The front bumper of a tracked mower has an upper and a lower hoop of 38.1 mm round tube. At each outer corner a short member ties them together. Two per machine makes 600 a year.

All points lie in one upright plane across the machine. Datum: a point on the axis of the upper hoop's vertical end leg, 23 mm above the leg's lower end. The lower hoop's centre line ends 107 mm inboard of it and 46 mm below it, arriving from below and inboard at 56° to the level. The hoop's end will be shaped to fit against this member. The member's inboard end stays free and will be shut with a flat disc against water.

If a corner meets a tree with the tracks pulling 3 kN, count on half of that, pushing rearward across the member. It is welded in place and lives outdoors.

The two points are 116 mm apart, so 1.5 kN gives at most 175 N m. Round tube of 38.1 x 2 mm in S355 has 1,946 mm³ and sees 90 MPa. It matches the hoops, so the welds join equal walls.

The tube rises outward at 23° to the level. At its upper end it meets the vertical leg at 67°. That end is coped with a 38.5 mm cut, 0.4 mm over the leg's diameter, so it drops on without filing. The tube stops 4 mm short of the leg's axis, which leaves ears that reach round almost half of the leg for a long weld. But the lowest edge of this mouth lies 29 mm below the datum, and the leg ends at 23 mm: the last 6 mm has nothing to weld to and lets water in. So the upper hoop's designer is asked to make its end legs 12 mm longer, to end 35 mm below the datum. That backs the whole mouth and leaves 6 mm for the weld, and this tube fits the longer leg unchanged.

The other end is sawn square, for the flat disc. It runs 70 mm past the crossing point, to give the lower hoop tube to lie against. The hoop comes in at only 33° to this tube, so its mouth reaches 19.05 / tan 33° + 19.05 / sin 33° = 64 mm past the crossing point, and the last 6 mm is for the weld. A tube that runs only 22 mm past leaves 42 mm of the mouth open, with nothing to weld to. The cut length is 182 mm. It is powder coated with the finished bumper.

CAD program (OpenSCAD, mm):

```openscad
// Bumper brace. The origin is the crossing point with the lower hoop's centre line, not the brief's datum; +z runs up the tube to the upper hoop's leg, and +x points to its underside.

$fn = 360;

eps = 0.1;
BUMPER_D = 38.1;
BUMPER_WALL = 2;
COPE_EAR = 4;
BUMPER_CORNER = [590, 645];
BUMPER_END_Z = 510;
BRACE_IN = [483, 464];
BRACE_OVER = 70;  // the lower hoop's slanting mouth reaches 64 along the tube

BRACE_RUN = [BUMPER_CORNER[0], BUMPER_END_Z] - BRACE_IN;  // [x, z]
BRACE_L = norm(BRACE_RUN);
BRACE_TILT = atan2(BRACE_RUN[0], BRACE_RUN[1]);
COPE_D = ceil(2 * BUMPER_D) / 2;
COPE_L = 170;

// Round tube along z, from z = from to z = to.
module pipe(from, to, d, wall) {
    translate([0, 0, from])
        difference() {
            cylinder(d = d, h = to - from);
            translate([0, 0, -eps])
                cylinder(d = d - 2 * wall, h = to - from + 2 * eps);
        }
}

module coping(z, tilt, d) {
    translate([0, 0, z])
        rotate([0, tilt, 0])
            cylinder(d = d, h = COPE_L, center = true);
}

module bumper_brace() {
    difference() {
        pipe(-BRACE_OVER, BRACE_L - COPE_EAR, BUMPER_D, BUMPER_WALL);
        coping(BRACE_L, -BRACE_TILT, COPE_D);
    }
}

bumper_brace();
```
